The battery of a robotic mower lies in a cradle on the chassis floor and must not lift when the mower jolts or is laid on its back. A strap across it is needed.

1. The pack is 74 mm wide where the strap crosses it, with a soft foam pad on top that is 56 mm wide there and centred on the pack.
2. Two posts, 8 mm across, stand on the strap's centre line, 47 mm either side of the pack's middle. Each takes a 4.2 mm thread-forming screw from above.
3. Once squeezed, the pad is level with the posts' tops.
4. The pack and the squeezed foam push up with 100 N at most, spread over the pad's width.
5. The lid is 14 mm above the posts, and the screw heads need room too.
6. The place is dry, at up to about 60 °C.
7. The pack comes out for service. 20,000 straps a year.

Posts and foam are level, so the strap can be straight, with a flat underside that is kind to the pad. It is a simple beam over 94 mm. With 100 N spread over the pad, the middle sees 50 x 47 - 50 x 14 = 1,650 N mm.

A flat 3 mm strip, 30 wide, has a section modulus of 45 mm³ and would sag. A rim standing up round the edge, to 7 mm in all, makes it several times as stiff and costs little material. The modulus at the rim is about 60 mm³, which gives some 28 MPa. PP-GF30 carries that at the place's warmth and is cheap to mould.

The strap is 108 mm long, so 7 mm remain beyond each screw's centre. The holes are 4.6 mm, and the heads sit inside the rim on the 3 mm floor, so they stay low under the lid. The rim has 2 degrees of draft.

The model, in CadQuery:

```python
"""Battery strap."""

import cadquery as cq

WALL = 3
CLEAR = 4.6
BATTERY_Y, BATTERY_SIZE = -254, (156, 74, 44)  # 16 cells of 18 x 65 in two layers, with their board and case
STRAP_SCREWS = [(0, BATTERY_Y + s * (BATTERY_SIZE[1] / 2 + 10)) for s in (-1, 1)]


def oblong(length, width, r):
    return cq.Sketch().rect(length, width).vertices().fillet(r)


reach = STRAP_SCREWS[1][1] - BATTERY_Y
pocket = (
    cq.Workplane("XY", origin=(0, 0, 7.1))
    .placeSketch(oblong(25, 2 * reach + 9, 3.5))
    .extrude(WALL - 7.1, taper=2)
)
strap = (
    cq.Workplane("XY")
    .placeSketch(oblong(30, 2 * reach + 14, 6))
    .extrude(7, taper=2)
    .cut(pocket)
    .faces("<Z")
    .workplane(origin=(0, 0, 0))
    .pushPoints([(0, s * reach) for s in (1, -1)])
    .hole(CLEAR)
)

result = strap
```
